A plasma cutting table needs cross members that hold up its water pan between two parallel frame rails of 76.2 mm square tube, whose facing sides are 1,661.6 mm apart; the member's top must lie flush with theirs and it may not hang lower than they do. The worst-placed one carries 1.1 kN at mid-length and 0.9 kN spread along it, and where the pan is bolted down, M8 bolts come through from above 728 mm either side of mid-length, reaching 15 mm below the top, with nuts that must be fitted from underneath although the frame has moved in welding. Each table takes six, two of them lower down under stored offcuts with less load, so 360 a year, in a damp workshop.

The load bends the member by 1,100 × 1,662 / 4 + 900 × 1,662 / 8 = 644 N m. A 50.8 mm square steel tube with a 2.5 mm wall has about 7,000 mm³ of section modulus, so it works at 92 MPa, well under the 235 MPa yield. It sags about 4 mm, which I accept under a pan.

The piece is a plain saw cut to 1,661.6 mm, welded between the rails and powder coated with them. Only the bolt holes need thought. The top wall has 11 mm holes, 3 mm over the bolt, and they are drilled from the pan's template after welding, so distortion no longer matters. Below each, a 24 mm hole in the bottom wall lets a socket carry the nut up inside the tube. Both lie about 103 mm from the ends, where the bending is small. All six are drilled alike, which saves a second part.

The part in CadQuery (millimetres):

```python
"""Bearer."""

import cadquery as cq

BOTH = (-1, 1)
BEARER_TUBE_W, BEARER_TUBE_H, BEARER_TUBE_WALL, BEARER_TUBE_R = 50.8, 50.8, 2.5, 5
SOCKET_WAY = 24  # lets a socket reach a nut inside a tube
FRAME_HALF = 907
LEG = 76.2
CROSS_L = 2 * (FRAME_HALF - LEG)
PAN_BOLT_X = 728
PAN_BOLT_HOLE_D = 11

pan_bolts = [(s * PAN_BOLT_X, 0) for s in BOTH]

bore = (
    cq.Workplane("XY")
    .box(CROSS_L, BEARER_TUBE_W - 2 * BEARER_TUBE_WALL, BEARER_TUBE_H - 2 * BEARER_TUBE_WALL)
    .edges("|X")
    .fillet(BEARER_TUBE_R - BEARER_TUBE_WALL)
)
bolt_holes = (
    cq.Workplane("XY", origin=(0, 0, BEARER_TUBE_H / 2))
    .pushPoints(pan_bolts)
    .circle(PAN_BOLT_HOLE_D / 2)
    .extrude(-BEARER_TUBE_WALL)
)
socket_holes = (
    cq.Workplane("XY", origin=(0, 0, -BEARER_TUBE_H / 2))
    .pushPoints(pan_bolts)
    .circle(SOCKET_WAY / 2)
    .extrude(BEARER_TUBE_WALL)
)

# four carry the pan, two the stored steel
bearer = (
    cq.Workplane("XY")
    .box(CROSS_L, BEARER_TUBE_W, BEARER_TUBE_H)
    .edges("|X")
    .fillet(BEARER_TUBE_R)
    .cut(bore)
    .cut(bolt_holes)
    .cut(socket_holes)
)

result = bearer
```
